Design the fixed, flexible 60-tooth gear of a strain wave reducer. Heights are from the mounting face.

- Inside: a 19.19 mm ball bearing, from 7.6 to 10.2 mm, springs it 0.25 mm oval. The oval turns at 3,500 rpm.
- Outside: a 62-tooth internal gear, 20.25 mm at its tips and 20.95 at its roots, from 6.9 to 10.5 mm.
- Around it: a turning ring, 22.5 mm in bore, down to 1.9 mm.
- Fixing: a ring above, 40 mm in outer diameter, its underside at 1.2 mm, has a 33 mm recess up to 1.9 mm for centring and a 32 × 0.5 mm O-ring. Eight M2 bolts pass on a 36 mm circle. Four M1.6 screws from below, 11.25° past a bolt and then every 90°, have 2.4 × 0.5 mm heads that must stay above the mounting face.

Torque is 0.9 N m, 1.8 at peak, for 5,000 hours. Gear cutters are standard, module 0.3 or larger.

Two bends per turn make 2.1 billion in 5,000 hours, so everything that bends is thin. The tube wall is 0.1 mm; peak torque shears it at only 31 MPa. The diaphragm turns outward, 0.08 mm thick, and swells to 0.11 at the 0.5 mm knee, where the wave bends it most.

It is cut from 42CrMo4 tube already quenched and tempered, since later heat would distort such walls. Bore, holes and fits are finished while it is thick; hobbing and thinning follow on a mandrel.

A module 0.3 hob, shifted out 1.185 mm, gives 60 teeth on 20.3 mm. It cuts spaces 0.1 mm wider than standard, because the rim bends only there. Sprung, the hat cones, so the cut deepens 0.03 mm per millimetre toward the open end. Teeth are 2.6 mm wide and taper into the tube over 2 mm. Their roots end only 4.8 mm above the diaphragm, so the hob must be a small one on a shank, 8 mm in diameter; a common 25 mm hob would cut into the flange.

The 1.2 mm flange has a 32.98 mm spigot, and counterbores 0.6 mm deep for the screw heads.

CAD program (build123d, mm):

```python
"""Flexspline."""

from math import atan, cos, degrees, hypot, pi, radians, sin, sqrt, tan
from build123d import *

FLANGE_T = 1.2
RIM_TOP = 10.3
EDGE = 0.15
FLEX_TEETH = 60
MODULE = 0.3
PRESSURE_ANGLE = 20
HOB_CORNER_R = 0.2 * MODULE
SHIFT = 3.95  # over the balls
FLEX_TIP_D = 20.3
TOOTH_THINNING = 0.1  # the hob cuts each space this much wider: the rim bends only between its teeth, and needs broad roots
LEAD_TAPER = 0.03
LEAD_CROWN = 0.01
BOLT_CIRCLE = 36.0
BOLTS = 8
BOLT_HOLE_D = 2.2
TAP_ANGLE = 180 / BOLTS
REBATE_DEPTH = 0.7
GLAND_DEPTH = 0.4
FLANGE_D = 39.8
FLEX_BORE = 19.2
RIM_LEAD_IN = 0.05
WALL = 0.1
TOOTH_W = 2.6
TOOTH_RUN_OUT = 2.0  # teeth and rim taper into the tube over this length, so that their roots end at no step
KNEE_R = 0.5
KNEE_T = 0.11
KNEE_TAPER_L = 1.0
DIAPHRAGM_T = 0.08
SPIGOT_SEAT_D = 33.0
SPIGOT_D = SPIGOT_SEAT_D - 0.02
SPIGOT_EDGE = 0.05
DIAPHRAGM_Z = FLANGE_T + REBATE_DEPTH - GLAND_DEPTH
RECESS_D = 32.2
RECESS_FILLET = 0.3
FLANGE_SCREWS = 4
FLANGE_SCREW_ANGLE = TAP_ANGLE / 2
FLANGE_HOLE_D = 1.8
COUNTERBORE_D = 2.6
COUNTERBORE_DEPTH = 0.6
BEARING_W = 2.6
BEARING_TOP = 10.2
BALL_Z = BEARING_TOP - BEARING_W / 2


def polar(r, angle):
    return r * cos(radians(angle)), r * sin(radians(angle))


def shift_at(z):
    """Profile shift of the flexspline's teeth at height z, with their lead relief."""
    return SHIFT - (LEAD_TAPER * (z - BALL_Z) + LEAD_CROWN * (2 * (z - BALL_Z) / TOOTH_W) ** 2) / MODULE


def flank_points(z):
    """Flank of the flexspline's space on the x axis, from its root to just past the tip, as the hob's corner and then its straight edge roll it out."""
    cutting_r, angle, shift = MODULE * FLEX_TEETH / 2, radians(PRESSURE_ANGLE), MODULE * shift_at(z)
    corner_x = MODULE * (pi / 4 - 1.25 * tan(angle)) - HOB_CORNER_R * tan(pi / 4 - angle / 2)
    corner_y = shift - 1.25 * MODULE + HOB_CORNER_R
    tip_y = (sqrt((FLEX_TIP_D / 2 + MODULE / 10) ** 2 - (cutting_r * cos(angle)) ** 2) - cutting_r * sin(angle)) * sin(angle)
    # Points of the hob's tooth, each with the angle of its normal
    hob = [(corner_x + HOB_CORNER_R * cos(a), corner_y - HOB_CORNER_R * sin(a), a) for a in map(radians, (90, 65, 48, 36, 28, 23, PRESSURE_ANGLE))]
    hob.append((MODULE * pi / 4 + (tip_y - shift) * tan(angle), tip_y, angle))
    return [polar(hypot(cutting_r + y, y / tan(a)), degrees((x + TOOTH_THINNING / 2 + y / tan(a)) / cutting_r - atan(y / tan(a) / (cutting_r + y)))) for x, y, a in hob]


# In use the wave generator springs the rim out by 0.25 mm on its long axis, into full mesh, and in on its
# short axis, clear of the circular spline; it is drawn unsprung, round as it is turned and hobbed
bore_r, tube_r, tip_r = FLEX_BORE / 2, FLEX_BORE / 2 + WALL, FLEX_TIP_D / 2
teeth_z, under_z, knee_r = RIM_TOP - TOOTH_W, DIAPHRAGM_Z - DIAPHRAGM_T, tube_r + KNEE_R
with BuildPart() as hat:
    with BuildSketch(Plane.XZ) as section:
        with BuildLine():
            over = CenterArc((knee_r, DIAPHRAGM_Z + KNEE_R), KNEE_R, 180, 90)
            under = CenterArc((knee_r, DIAPHRAGM_Z - KNEE_T + KNEE_R + WALL), KNEE_R + WALL, 180, 90)
            root = CenterArc((RECESS_D / 2 - RECESS_FILLET, under_z - RECESS_FILLET), RECESS_FILLET, 0, 90)
            Polyline(over @ 0, (tube_r, teeth_z - TOOTH_RUN_OUT), (tip_r, teeth_z), (tip_r, RIM_TOP), (bore_r, RIM_TOP), under @ 0)
            Polyline(under @ 1, (knee_r + KNEE_TAPER_L, under_z), root @ 1)
            Polyline(root @ 0, (RECESS_D / 2, 0), (FLANGE_D / 2, 0), (FLANGE_D / 2, FLANGE_T), (SPIGOT_D / 2, FLANGE_T), (SPIGOT_D / 2, DIAPHRAGM_Z), over @ 1)
        make_face()
        for corner in ((FLANGE_D / 2, 0), (FLANGE_D / 2, FLANGE_T), (tip_r, RIM_TOP)):
            chamfer(section.vertices().sort_by_distance(corner)[0], EDGE)
        for corner, size in (((SPIGOT_D / 2, DIAPHRAGM_Z), SPIGOT_EDGE), ((bore_r, RIM_TOP), RIM_LEAD_IN)):
            chamfer(section.vertices().sort_by_distance(corner)[0], size)
    revolve(axis=Axis.Z)
    with PolarLocations(BOLT_CIRCLE / 2, BOLTS):
        Hole(BOLT_HOLE_D / 2)
    with PolarLocations(BOLT_CIRCLE / 2, FLANGE_SCREWS, FLANGE_SCREW_ANGLE), Locations(Rot(180, 0, 0)):
        CounterBoreHole(FLANGE_HOLE_D / 2, COUNTERBORE_D / 2, COUNTERBORE_DEPTH, FLANGE_T)
    with BuildPart(mode=Mode.PRIVATE) as space:
        for z in (teeth_z - TOOTH_RUN_OUT, BALL_Z, RIM_TOP + EDGE):
            with BuildSketch(Plane.XY.offset(z)):
                with BuildLine():
                    flanks = [Spline(*[(x, side * y) for x, y in flank_points(z)]) for side in (1, -1)]
                    for end in (0, 1):
                        Line(flanks[0] @ end, flanks[1] @ end)
                make_face()
        loft()
    with PolarLocations(0, FLEX_TEETH):
        add(space.part, mode=Mode.SUBTRACT)

result = hat.part
```
